The pinion that drives the output gear of our steering servo sees the highest tooth load in the train: 0.24 N m at stall, a third of that for long spells, both ways, at up to 153 rpm in grease.

Measure heights from its lower end. It runs on a fixed, hardened 1.5 mm pin. The output gear is tempered steel with 42 teeth, module 0.4, 20 degrees, profile shift -0.4, on an axis 11.4 mm away; its face spans -1.1 to 3.3. Above it, a steel wheel 2.4 mm thick with a 4.5 mm bore brings in the drive. That wheel must sit with its lower face at 3.9, run true and turn with the pinion. The next gear down ends at -0.05, and a fixed boss above starts at 6.55. Yearly quantity 100,000.

At a 3.0 mm pitch radius, 0.24 N m is 80 N on one tooth, friction in the mesh included. I estimate about 1050 MPa on the flanks at stall, to be tested. Each of these 15 teeth also meets the wheel 2.8 times per turn of the output, so the pinion gets the harder skin: 16MnCr5, turned and hobbed while soft, then case-hardened.

The teeth are 3.9 mm long, past the output gear's face, and their upper end is the shoulder that sets the wheel's height. The root, 5.32 mm across, is larger than the spigot, so the wheel seats on solid metal.

The spigot is 4.53 mm for a 4.5 mm bore and is ground after hardening, because the 0.03 press has to carry the full torque. It ends at 6.4, just above the wheel, and leaves 0.15 mm to the boss. The bore is 1.53 mm, with lead-ins.

The model, in build123d:

```python
"""Third pinion."""

from functools import cache
from math import acos, cos, pi, radians, sin, tan
from build123d import *

THIRD_PINION = (0.4, 15, 0.4)
PRESSURE_ANGLE = 20
PIN_BORE = 1.53
THIRD_PINION_FACE = 3.9
THIRD_H = 6.4
THIRD_BORE, LEAD_IN, BORE_LEAD_IN = 4.5, 0.3, 0.1
THIRD_PRESS = 0.03
BASE = (Align.CENTER, Align.CENTER, Align.MIN)


def tip_d(gear):
    module, count, shift = gear
    return module * (count + 2 + 2 * shift)


@cache
def teeth(gear, backlash=0.0):
    """The outline of an involute gear, with a tooth on +x."""
    module, count, shift = gear
    alpha = radians(PRESSURE_ANGLE)
    pitch_r, tip_r = module * count / 2, tip_d(gear) / 2
    base_r, root_r = pitch_r * cos(alpha), tip_r - 2.25 * module
    thickness = module * (pi / 2 + 2 * shift * tan(alpha)) - backlash

    def flank(r, side):
        roll = acos(min(base_r / r, 1))
        angle = thickness / (2 * pitch_r) + tan(alpha) - alpha - tan(roll) + roll
        return r * cos(angle), side * r * sin(angle)

    start_r = max(base_r, root_r - 0.1 * module)
    radii = [start_r + (tip_r - start_r) * k / 4 for k in range(5)]
    with BuildSketch() as tooth:
        with BuildLine():
            for side in (-1, 1):
                Spline([flank(r, side) for r in radii])
                Line(flank(start_r, side), (0, 0))
            ThreePointArc(flank(tip_r, -1), (tip_r, 0), flank(tip_r, 1))
        make_face()
        Circle(root_r - 0.3 * module, mode=Mode.SUBTRACT)
    with BuildSketch() as outline:
        Circle(root_r)
        with PolarLocations(0, count):
            add(tooth.sketch)
    return outline.sketch


def pinion_bore(d, height):
    """A pinion's bore, with a lead-in at both ends."""
    with BuildPart() as bore:
        Cylinder(d / 2, height, align=BASE)
        with Locations(Plane.XY, Plane((0, 0, height), z_dir=(0, 0, -1))):
            Cone(d / 2 + BORE_LEAD_IN, d / 2, BORE_LEAD_IN, align=BASE)
    return bore.part


with BuildPart() as pinion:
    extrude(teeth(THIRD_PINION), THIRD_PINION_FACE)
    Cylinder((THIRD_BORE + THIRD_PRESS) / 2, THIRD_H, align=BASE)  # spigot for the wheel
    chamfer(pinion.edges().group_by(Axis.Z)[-1], LEAD_IN)
    add(pinion_bore(PIN_BORE, THIRD_H), mode=Mode.SUBTRACT)

result = pinion.part
```
